- The closing plate of a DN100 valve; it turns 90° about a vertical stem. Datum: valve centre.
- Rubber seat: bore 102.8 mm, 4.1 mm thick, wanting about 15% squeeze.
- Rubber pads above and below: flats 28 mm across, 49.6 mm from the datum, 5.9 mm thick, wanting about 12%.
- Stem: 15.9 mm, right through.
- Drive: a solid dowel, 5 m6 × 24 mm, crosses the stem 31 mm above the datum, square to the closed plate. Torque 62 N m.
- Pressure: 16 bar from either side, 17.6 bar in test.
- Open, it swings into pipes of 100 mm bore, which start 26 mm from the datum, and should block little flow.
- One face needs room for cast marks.
- Water, waste water, heating water. 20,000 a year.

Ductile iron takes the bending and casts well in sand; nickel plating gives the rubber a smooth, rust-resistant rim. The outside is a 104 mm sphere about the stem's axis, 0.6 mm a side into the seat. The rim's edges are rounded to 1.5 mm and polished, because they wipe across the rubber at every closing.

The plate is a lens, 11 mm thick in the middle where bending is greatest and about 4.5 mm at the rim, which keeps the open passage clear. At the pipe's mouth it is 90 mm high, inside the 100 mm bore.

A 24 mm hub leaves 4 mm of wall round the 16 mm stem bore and matches the dowel's length. Its ends are cut flat at 50.3 mm, 0.7 mm into each pad. The dowel's hole is reamed to 4.98 mm with the stem in place, so both grip it. Raised pads 0.8 mm high carry the marks.

The model, in CadQuery:

```python
"""Disc."""

import cadquery as cq

DISC_D, DISC_HUB_D, DISC_END_Z, DISC_BLEND_R = 104, 24, 50.3, 6
DISC_RIM_T, DISC_MID_T, DISC_EDGE_R = 4.5, 11, 1.5  # the rim's edges are rounded and polished
DISC_PADS, DISC_PAD_H = [(-35.5, 11, 19), (36, 11, 35)], 0.8  # x, width, height of the marking pads
DISC_PIN_Z = 31
DISC_PIN_HOLE_D = 4.98
JOURNAL_D = 16


def disc_casting():
    """Lens, hub and marking pads, running on past the rim."""
    reach = DISC_D / 2 + 8
    crown = (DISC_MID_T - DISC_RIM_T) / 2 * (2 * reach / DISC_D) ** 2
    face_r = (reach**2 + crown**2) / (2 * crown)
    middle = DISC_MID_T / 2
    halfway = middle - face_r + (face_r**2 - (reach / 2) ** 2) ** 0.5
    lens = (
        cq.Workplane("YZ")
        .moveTo(-middle, 0)
        .lineTo(middle, 0)
        .threePointArc((halfway, reach / 2), (middle - crown, reach))
        .lineTo(crown - middle, reach)
        .threePointArc((-halfway, reach / 2), (-middle, 0))
        .close()
        .revolve(360, (0, 0, 0), (1, 0, 0))
    )
    # the long edges between the hub and the lens are blended
    casting = (
        lens.union(cq.Workplane("XY").cylinder(3 * reach, DISC_HUB_D / 2))
        .edges()
        .filter(lambda e: e.geomType() != "CIRCLE" and e.Length() > reach)
        .fillet(DISC_BLEND_R)
    )
    pad_limit = lens.translate((0, -DISC_PAD_H, 0))
    for x, width, height in DISC_PADS:
        outline = cq.Sketch().rect(width, height).vertices().fillet(1.5)
        pad = (
            cq.Workplane("XZ", origin=(x, 0, 0))
            .placeSketch(outline)
            .extrude(DISC_MID_T / 2, taper=3)
            .intersect(pad_limit)
        )
        casting = casting.union(pad)
    return casting


def on_rim(edge):
    """Edges on the disc's spherical outside, from the hub outwards."""
    p = edge.positionAt(0.5)
    return abs(p.Length - DISC_D / 2) < 0.01 and (p.x**2 + p.y**2) ** 0.5 > DISC_HUB_D / 2 - 1


ball = cq.Workplane("XY").sphere(DISC_D / 2).rotate((0, 0, 0), (0, 0, 1), 90)

disc = (
    disc_casting()
    .intersect(ball)
    .edges()
    .filter(on_rim)
    .fillet(DISC_EDGE_R)
    .intersect(cq.Workplane("XY").box(2 * DISC_D, DISC_D, 2 * DISC_END_Z))
    .cut(cq.Workplane("XY").cylinder(DISC_D, JOURNAL_D / 2))
)
disc = (
    disc.edges("%CIRCLE")
    .filter(lambda e: abs(e.radius() - JOURNAL_D / 2) < 1e-4)
    .chamfer(0.5)
)
disc = disc.cut(
    cq.Workplane("XZ", origin=(0, 0, DISC_PIN_Z))
    .circle(DISC_PIN_HOLE_D / 2)
    .extrude(DISC_D, both=True)
)

result = disc
```
